Behind the forks of our warehouse truck stands a guard that keeps loose cartons from falling onto the mast. It is an upside-down U of flat bar, 40 mm deep along the truck, with its legs' inner faces 880 mm apart. Design its lower crossbar.

Six upright slats, 40 mm deep and 8 mm wide, stand on it, spaced 140 mm. Heights are from the floor with the forks down: the crossbar's middle is at 615 mm, and two posts below it end at 600 mm. A camera in the middle reaches 585 mm and needs to come off upwards when the guard is removed.

With the load leaned back and the truck braking hard, unwrapped cartons can push on the guard with 3.4 kN towards the mast. Count half of that on this bar, spread evenly. We make 200 a year.

The push comes along the truck, so the bar lies flat, with its 40 mm towards the load. Over an 880 mm span, 1.7 kN gives 1700 × 880 / 8 = 187,000 N·mm. Lying flat, 40 x 10 mm has a section modulus of 10 × 40² / 6 = 2670 mm³, so the stress is 70 MPa. Stood on edge, the same bar would reach 280 MPa, over the 235 MPa at which S235 yields.

Its 40 mm depth matches the hoop and the slats, so the guard has one even face and each slat is welded over its full depth. Being 10 mm high, it runs from 610 to 620 mm and leaves 10 mm above the posts and 25 mm above the camera.

The piece is S235 flat bar, sawn square to 880 mm to fit between the hoop's legs. It needs no holes, since everything on it is welded.

The part in FreeCAD (millimetres):

```python
"""Backrest rail. The origin is the bar's middle, 615 mm above the floor; x runs across the truck, y along it and z up."""

import FreeCAD as App
import Part
from FreeCAD import Vector

HORN_X = 410
HORN_T = 30
BACKREST_BAR = (40, 10)

length = 2 * (HORN_X + HORN_T)
width, height = BACKREST_BAR

rail = Part.makeBox(length, width, height, Vector(-length / 2, -width / 2, -height / 2))

result = rail
Part.show(result)
```
